This lid closes the gear pocket in the top of a gripper. It also keeps the gear down and steadies the free end of the gear's axle. Depths are from the housing's top face.

- It lies in an 18 mm recess. The first 1.5 mm must stay empty, because the customer's machine centres there.
- A retaining ring fills 1.5 to 2.5 mm and holds the lid from above.
- A wave washer, 17.7 x 15.1 mm, pushes it up against the ring. The washer rests on a ledge at 4 mm and is 0.5 mm high when fitted.
- The axle is 4.97 mm across and ends at 3.6 mm.
- The gear's top face is at 5.5 mm; it needs 0.2 to 0.4 mm of end play.
- Up to 60 N acts sideways on the axle, shared with its foot.
- 4,000 a year.

Ring and washer leave 4 - 0.5 - 2.5 = 1 mm for the rim, so it is a thin disc, 17.95 mm across. In the middle a boss, 9 mm across, reaches 1.7 mm further down to a depth of 5.2 mm. That leaves the gear 0.3 mm of end play.

A blind hole in the boss, 5.01 mm across and 1.9 mm deep, takes 1.6 mm of the axle and ends 0.3 mm above it. The axle thus never pushes the lid against its ring. The hole is 0.04 mm larger than the axle, with room for a thin nickel coat.

Rim, boss and hole must share one axis, and they are turned in one chucking. Free-cutting steel suits that. It keeps the 1 mm rim stiff under the washer, and nickel guards it against rust. The face that shows stays plain, with 0.8 mm of metal over the hole.

CAD program (CadQuery, mm):

```python
"""Pinion cover. z = 0 is the face that shows."""

import cadquery as cq

edge_break = 0.3
pinion_bore = 5
recess_d = 18
lid_d, lid_thickness = recess_d - 0.05, 1
lid_boss_d, lid_boss, lid_seat_depth = 9, 1.7, 1.9  # 0.3 of end play over pinion and axle
lid_seat_d = pinion_bore + 0.01  # with room for the nickel

underside = -lid_thickness - lid_boss

lid = cq.Workplane("XY").circle(lid_d / 2).extrude(-lid_thickness)
lid = lid.faces("<Z").edges().chamfer(edge_break / 2)

boss = cq.Workplane("XY").circle(lid_boss_d / 2).extrude(underside)
seat = cq.Workplane("XY", origin=(0, 0, underside)).circle(lid_seat_d / 2).extrude(lid_seat_depth)
lid = lid.union(boss).cut(seat)
lid = lid.faces("<Z").edges().chamfer(edge_break)

result = lid
```
